Needed: a bracket that hangs a drone's battery tray from two rails and lets the tray slide along them by hand. Two brackets carry one tray.

Datum: the tray's upper face, midway between the rails.
- Rails: 10 outside, at x = ±30 and 24 above. They can be pushed in endwise during assembly.
- Tray: 2 thick, with 2.7 holes at x = ±15. Countersunk screws 8 long come from below, flush with the tray's underside.
- Nothing may stand more than 9 above the rails' axes, where it passes under the legs' flanges.
- Load: 15 N downward in a hard landing, at worst all on one bracket.
- The tray must keep its place in flight without a lock, yet move with a push of 20 to 50 N.
- Damp, outdoor use. 40,000 a year.

The bracket must be light and also act as the brake, so I let it grip the rails by its own spring. PA6-GF30 gives that spring, and the whole outline moulds flat, parted across its 8 mm thickness. One slide forms the soles and pilot holes.

Each clip is a C with a 9.6 bore and a 1.3 wall. The 10 mm rail opens it by 0.4, which should give the wanted friction over four clips; this is to be tested, also damp. The mouth is 5 wide, so the rail cannot drop out. It points outward and 20° down, which leaves the top of the ring, where the rail bears, whole.

Struts 1.6 thick run from the clips to two feet and across between them. The feet are 7 wide and 8.6 high, enough for 2.1 mm pilots 7.5 deep; the screws enter them by 6. The clips end 6.1 above the rails' axes.

The part in FreeCAD (millimetres):

```python
"""Tray yoke. Origin in the middle of the face that stands on the tray."""

import math
import FreeCAD as App
import Part
from FreeCAD import Vector

DRAFT = 1
LEAD_IN = 0.5
M25_CLEAR = 2.7
PILOT, PILOT_DEPTH = 2.1, 7.5  # for 2.5 mm thread-forming screws
RAIL_PITCH = 60
TRAY_DROP = 24
YOKE_T = 8
YOKE_WALL = 1.6
YOKE_SCREW_X = 15
YOKE_FOOT = (7, 8.6)
YOKE_STRUTS = (((0, 9), (8, 9)), ((8, 9), (25.3, 20.8)), ((8, 9), (13, 3)), ((17.6, 2), (27.6, 18.9)))  # centre lines on one side
CLIP_BORE, CLIP_WALL, CLIP_MOUTH, CLIP_MOUTH_ANGLE = 9.6, 1.3, 5, -20  # free size: the rail springs the clip open, and 20 to 50 N slides the tray

clip, (foot_w, foot_h) = Vector(RAIL_PITCH / 2, 0, TRAY_DROP), YOKE_FOOT
half_t = YOKE_T / 2
inset = half_t * math.tan(math.radians(DRAFT))


def strut(a, b):
    """Bar with drafted sides; its square ends run a little way into the joints."""
    a, b = Vector(a[0], 0, a[1]), Vector(b[0], 0, b[1])
    along = (b - a).normalize()
    side = Vector(-along.z, 0, along.x)
    overlap = along * (YOKE_WALL / 4)
    w = YOKE_WALL / 2
    section = [(w - inset, -half_t), (w, 0), (w - inset, half_t),
               (inset - w, half_t), (-w, 0), (inset - w, -half_t)]
    points = [a - overlap + side * s + Vector(0, y, 0) for s, y in section]
    face = Part.Face(Part.makePolygon(points + points[:1]))
    return face.extrude(b - a + overlap * 2)


def foot_section(y, d):
    x1, x2 = YOKE_SCREW_X - foot_w / 2 + d, YOKE_SCREW_X + foot_w / 2 - d
    z1, z2 = -1 + d, foot_h - d
    return Part.makePolygon([Vector(x1, y, z1), Vector(x2, y, z1), Vector(x2, y, z2), Vector(x1, y, z2), Vector(x1, y, z1)])


# One side of the yoke
struts = [strut(a, b) for a, b in YOKE_STRUTS]
foot = Part.makeLoft([foot_section(-half_t, inset), foot_section(0, 0), foot_section(half_t, inset)], True, True)

clip_r = CLIP_BORE / 2 + CLIP_WALL
points = [clip + Vector(x, y, 0) for x, y in
          ((0, -half_t), (clip_r - inset, -half_t), (clip_r, 0), (clip_r - inset, half_t), (0, half_t))]
disc = Part.Face(Part.makePolygon(points + points[:1])).revolve(clip, Vector(0, 1, 0), 360)

side = disc.fuse(struts + [foot])
side = side.common(Part.makeBox(RAIL_PITCH, 2 * YOKE_T, RAIL_PITCH, Vector(0, -YOKE_T, 0))).removeSplitter()

# C-clips, sprung on the rails
bore = Part.makeCylinder(CLIP_BORE / 2, 2 * YOKE_T, clip - Vector(0, YOKE_T, 0), Vector(0, 1, 0))
mouth = Part.makeBox(CLIP_BORE, 2 * YOKE_T, CLIP_MOUTH, clip + Vector(0, -YOKE_T, -CLIP_MOUTH / 2))
mouth.rotate(clip, Vector(0, -1, 0), CLIP_MOUTH_ANGLE)
side = side.cut(bore.fuse(mouth)).removeSplitter()
mouths = [e for e in side.Edges
          if isinstance(e.Curve, Part.Circle)
          and math.isclose(e.Curve.Radius, CLIP_BORE / 2, abs_tol=1e-6)
          and abs(e.CenterOfMass.y) > 1]
side = side.makeChamfer(LEAD_IN, mouths)

# Countersunk pilot hole, up from the tray
screw = Vector(YOKE_SCREW_X, 0, 0)
side = side.cut(Part.makeCylinder(PILOT / 2, PILOT_DEPTH, screw))
side = side.cut(Part.makeCone(M25_CLEAR / 2, 0, M25_CLEAR / 2, screw))

yoke = side.fuse(side.mirror(Vector(0, 0, 0), Vector(1, 0, 0))).removeSplitter()

result = yoke
Part.show(result)
```
